The couch robot's base joint sits in a round iron tub, closed on top by a lid. The cables bend over above the joint and rise 16 mm past the tub's rim, so the lid needs lifting. Design the spacer for that.

The rim is 391 mm across outside and 352 inside, with six M6 threads on a 372 circle. On top of your part come a gasket, 0.8 mm when squeezed, and a 5 mm lid, 392 across. The same six screws pass through the lot. A plastic cover's underside lies 26 mm above the rim, and the lid must stay below it, yet hold it up if somebody steps there: 1 kN. Spilt liquid mustn't get in at the rim. Three a year.

The height has a narrow window. The cables need more than 16 mm, and the cover leaves 26 - 5 - 0.8 = 20.2. Plate of 20 mm fits it, clears the cables by more than 4 mm and puts the lid just under the cover, where it can take a foot. But it doesn't surely fit as it comes: rolled plate this thick may be half a millimetre over, and only 0.2 mm is to spare. So measure the ring together with its lid, and skim the ring's top face if the two come to more than 25 mm.

So it is a plain ring, plasma-cut from 5052-H32 and left bare: 392 mm outside like the lid, 352 inside like the tub, so that it narrows nothing. A kilonewton spread over 23 400 mm² is nothing to it.

Six 6.6 mm holes on the 372 circle are drilled, not cut, because the plate is thicker than they are wide. They sit in the middle of the 20 mm land, with 6.7 mm of metal either side. Below, the ring is bedded on the rim in sealant; its flat top face carries the gasket, so the lid can come off without breaking the seal underneath.

CAD program (build123d, mm):

```python
"""Tub ring."""

from collections import namedtuple
from math import cos, radians, sin
from build123d import *

TUB_R = 198
CAST_WALL = 20
TUB_LID_D = 392
TUB_RING_T = 20
TUB_CIRCLE = 372
Z = Vector(0, 0, 1)
CLEAR = {3: 3.4, 4: 4.5, 5: 5.5, 6: 6.6, 8: 9, 10: 11, 12: 13.5, 16: 17.5, 20: 22, 24: 25}
COUNTERBORE = {4: 8, 5: 10, 6: 11, 8: 15, 10: 18, 12: 20, 16: 26, 20: 33}
COUNTERSUNK = {6: 6.72, 8: 8.96, 10: 11.2, 12: 13.44, 16: 16.8}  # the head's radius, ISO 10642
Drilling = namedtuple("Drilling", "at along d depth tap thread seat sunk cone reamed", defaults=(0, 0, 0, 0, 0, False))


def polar(r, angle):
    return r * cos(radians(angle)), r * sin(radians(angle))


def circle_of(d, count, first=0.0):
    return [polar(d / 2, first + 360 * k / count) for k in range(count)]


def at_z(points, z):
    return [Vector(a, b, z) for a, b in points]


def cleared(m, points, along, through, sunk=0, cone=False):
    """Clearance holes; counterbored so deep, or countersunk."""
    return [Drilling(Vector(p), along, CLEAR[m], through + 1, seat=COUNTERBORE[m] if sunk else 0, sunk=sunk, cone=round(2 * COUNTERSUNK[m] + 0.3, 1) if cone else 0) for p in points]


def drilled(holes):
    """The room that the drills, taps and counterbores leave."""
    rooms = []
    for h in holes:
        r = h.d / 2
        mouth = [(h.seat / 2, -3), (h.seat / 2, h.sunk), (r, h.sunk)] if h.seat else [(h.cone / 2, -3), (h.cone / 2, 0), (r, h.cone / 2 - r)] if h.cone else [(h.tap / 2, -3), (h.tap / 2, h.thread), (r, h.thread)] if h.tap else [(r, -3)]
        outline = Wire.make_polygon([(a, 0, b) for a, b in [(0, -3), *mouth, (r, h.depth), (0, h.depth + 0.6 * r)]])
        rooms.append(Solid.revolve(Face(outline), 360, Axis.Z).moved(Plane(h.at, z_dir=h.along).location))
    return rooms


def disc(r, x=0.0, y=0.0):
    return Face(Wire.make_circle(r, Plane((x, y, 0))))


TUB_SCREWS = circle_of(TUB_CIRCLE, 6)
TUB_RING_HOLES = cleared(6, at_z(TUB_SCREWS, TUB_RING_T), -Z, TUB_RING_T)
face = disc(TUB_LID_D / 2)
thickness = TUB_RING_T
holes = TUB_RING_HOLES
windows = [disc(TUB_R - CAST_WALL - 2)]

with BuildPart() as part:
    with BuildSketch():
        add(face)
        if windows:
            add(list(windows), mode=Mode.SUBTRACT)
    extrude(amount=thickness)
    if holes:
        add(drilled(holes), mode=Mode.SUBTRACT)

result = part.part
```
